Holds a gearmotor to the side cover of a sealed gear case, with the gears between them. Datum: middle of the gearbox's face; z toward the cover, -x toward the wheel axis.

- Gearmotor: 42 across, 117 long, 0.7 kg, 5 N m. Its face has a boss 25 x 2.5 and four M4 threads on a 32 circle, at 45 degrees to x.
- Cover: flat at z = 17, with 6 mm pilot bores, 1.7 deep, and M3 threads at (-16, 24) and (-16, -24).
- Pinion 39 across on the motor's axis, and gear 75 across at x = -54, both from z = 6 to 15.8.
- A printed guard slips over the supports with 9.2 mm bores.
- The case's wall is the outline round circles of radius 23 on the motor and 43 on the wheel axis.
- The motor must come off the cover without being taken apart. Dry.
- 300 a year.

The case leaves only 2 mm round the motor, so the supports can stand only toward the wheel axis, where the outline widens. The mount is a plate with two legs there, milled from 6061 bar in two set-ups, so that legs and plate are one piece and stay square.

The plate is 5 mm thick, and its four M4 screws are countersunk flush, because the gears start 1 mm above it. A 25.1 mm hole centres the gearbox by its boss.

The legs are 9 mm across and reach the cover at 17 mm. Pilots of 5.94 mm go 1.5 mm into it and fix the gear centres. The motor's 5 N m puts 5 / 0.048 = 104 N across each leg, about 18 MPa of bending over their free 12 mm.

M3 screws pass through the legs from the motor's side. Their counterbores lie outside the 42 mm gearbox, so a long key reaches them with the motor in place.

The model, in CadQuery:

```python
"""Motor mount. z = 0 lies on the gearbox's face, and -X points to the axle."""

import math
import cadquery as cq

CLEAR = {1.6: 1.8, 2: 2.2, 2.5: 2.7, 3: 3.4, 4: 4.5, 5: 5.5, 6: 6.6}
CASE_X = 74
MOTOR_X = 57
MOTOR_D = 42
MOTOR_BOSS = 25
MOTOR_PCD = 32
MOUNT_T, MOUNT_LEGS, LEG_D, LEG_PILOT = 5, [(-16, 24), (-16, -24)], 9, 6
PILOT_D = LEG_PILOT - 0.06
PILOT_L = 1.5
LEG_HEADS = (6, 3)

reach = CASE_X - MOTOR_X

# The plate's sides are tangent to the rounds at the legs and the motor
leg_x, leg_y = MOUNT_LEGS[0]
leg_r, motor_r = LEG_D / 2, MOTOR_D / 2 + 0.5
side = math.atan2(leg_y, -leg_x) - math.acos((leg_r - motor_r) / math.hypot(leg_x, leg_y))
crest = (side - math.pi) / 2
leg_end = (leg_x + leg_r * math.cos(side), -leg_y + leg_r * math.sin(side))
leg_mid = (leg_x + leg_r * math.cos(crest), -leg_y + leg_r * math.sin(crest))
motor_end = (motor_r * math.cos(side), motor_r * math.sin(side))

mount = (
    cq.Workplane("XY")
    .moveTo(leg_x - leg_r, leg_y)
    .lineTo(leg_x - leg_r, -leg_y)
    .threePointArc(leg_mid, leg_end)
    .lineTo(*motor_end)
    .threePointArc((motor_r, 0), (motor_end[0], -motor_end[1]))
    .lineTo(leg_end[0], -leg_end[1])
    .threePointArc((leg_mid[0], -leg_mid[1]), (leg_x - leg_r, leg_y))
    .close()
    .extrude(MOUNT_T)
)

# Motor boss, and clearance holes countersunk for ISO 10642 heads
mount = (
    mount.faces(">Z").workplane(origin=(0, 0, 0))
    .hole(MOTOR_BOSS + 0.1)
    .faces(">Z").workplane(origin=(0, 0, 0))
    .polarArray(MOTOR_PCD / 2, 45, 360, 4)
    .cskHole(CLEAR[4], 2 * 1.12 * 4, 90)
)

# Legs with their pilots
legs = cq.Workplane("XY").pushPoints(MOUNT_LEGS).circle(LEG_D / 2).extrude(reach)
pilots = cq.Workplane("XY").pushPoints(MOUNT_LEGS).circle(PILOT_D / 2).extrude(reach + PILOT_L)
mount = mount.union(legs).union(pilots)

# Leg screws, with their heads sunk in the underside
mount = (
    mount.faces("<Z").workplane(origin=(0, 0, 0))
    .pushPoints(MOUNT_LEGS)
    .cboreHole(CLEAR[3], *LEG_HEADS)
)

result = mount
```
